Along each outer side of a drone's battery tray a rail keeps two 4.3 kg packs from sliding off and anchors their rubber straps. Take the middle of the rail's inner lower edge as datum: the pack's flank, 224 mm long, is 0.5 mm inward, its base 4 mm up with a 2.5 mm bevel, and the tray has M3 holes 11.25 mm outward at −78, −6 and 78 mm along, and ends 15 mm outward. At 3 g both packs push sideways with 253 N, and two strap ends pull up with 63 N each at ±82 mm along and 10 mm up. The drone works outdoors, and 200 rails are needed a year.

A wall for the packs and a foot for the screws make an angle, so I saw it from 15 × 15 × 3 mm stock in 6061-T6 instead of bending or milling it from solid. The wall overlaps the pack by 11 mm, or 8.5 mm above the bevel. At 250 mm it runs 13 mm past each end of the pack.

Eleven triangular windows, 22 × 9 mm, lighten the wall. Along their lower edge about 118 mm of solid metal remains, and the 253 N bends it with only some 10 MPa. The row leaves gaps at ±82 mm, where M3 threads take the strap studs.

The foot has three 3.4 mm holes, drilled in a jig, and its outer corners are cut off by 18 × 10 mm. The rail is tumbled and anodised.

The model, in build123d:

```python
"""Tray rail."""

from build123d import *

CLEAR = {3: 3.4, 4: 4.5, 5: 5.5, 6: 6.6}
PLATE_T = 2
TRAY_Z, PACK, PACK_PLAY = 452, (224, 163, 86), 0.5
PACK_V = (PACK[1] + PACK_PLAY) / 2
RAIL_V = 2 * PACK_V + PACK_PLAY / 2
RAIL_Z = TRAY_Z + PLATE_T
RAIL_L, RAIL_LEG, RAIL_T, RAIL_SCREW_V = 250, 15, 3, 175
RAIL_WINDOW_PITCH, RAIL_WINDOW_W, RAIL_WINDOW_H, RAIL_WINDOW_Z = 30, 22, 9, 4
RAIL_END_CUT = (18, 10)
RAIL_WINDOW_U = (-105, *range(-60, 61, RAIL_WINDOW_PITCH // 2), 105)
TRUSS_POSTS = (6, 78)
RAIL_SCREW_U = (-TRUSS_POSTS[0], -TRUSS_POSTS[1], TRUSS_POSTS[1])
STUD_U = 82
STUD_Z = 464
LOW = (Align.CENTER, Align.CENTER, Align.MIN)
UP = (0, 0, 1)


def facing(at, normal):
    return Plane(at, z_dir=normal).location


def drill(at, along, d, depth):
    with Locations(facing(at, along)):
        Cylinder(d / 2, depth, align=LOW, mode=Mode.SUBTRACT)


def rail_corners():
    with BuildSketch() as corners:
        for side in (1, -1):
            with Locations((side * RAIL_L / 2, RAIL_LEG)):
                Polygon((0, -RAIL_END_CUT[1]), (side * RAIL_END_CUT[0], 0), (0, RAIL_END_CUT[1]), (-side * RAIL_END_CUT[0], 0), align=None)
    return corners.sketch


def rail_lattice():
    with BuildSketch(Plane.XZ) as lattice:
        for u in RAIL_WINDOW_U:
            rise = RAIL_WINDOW_H / 2 * (1 if u % RAIL_WINDOW_PITCH else -1)
            with Locations((u, RAIL_WINDOW_Z + RAIL_WINDOW_H / 2)):
                Polygon((-RAIL_WINDOW_W / 2, -rise), (RAIL_WINDOW_W / 2, -rise), (0, rise), align=None)
        fillet(lattice.vertices(), 1.6)
    return lattice.sketch


with BuildPart() as rail:
    with BuildSketch(Plane.YZ):
        Rectangle(RAIL_LEG, RAIL_T, align=Align.MIN)
        Rectangle(RAIL_T, RAIL_LEG, align=Align.MIN)
    extrude(amount=RAIL_L / 2, both=True)
    extrude(rail_corners(), RAIL_T, UP, mode=Mode.SUBTRACT)
    extrude(rail_lattice(), RAIL_T, (0, 1, 0), mode=Mode.SUBTRACT)
    for u in RAIL_SCREW_U:
        drill((u, RAIL_SCREW_V - RAIL_V, 0), UP, CLEAR[3], RAIL_T)
    for u in (STUD_U, -STUD_U):
        drill((u, 0, STUD_Z - RAIL_Z), (0, 1, 0), 3, RAIL_T)

result = rail.part
```
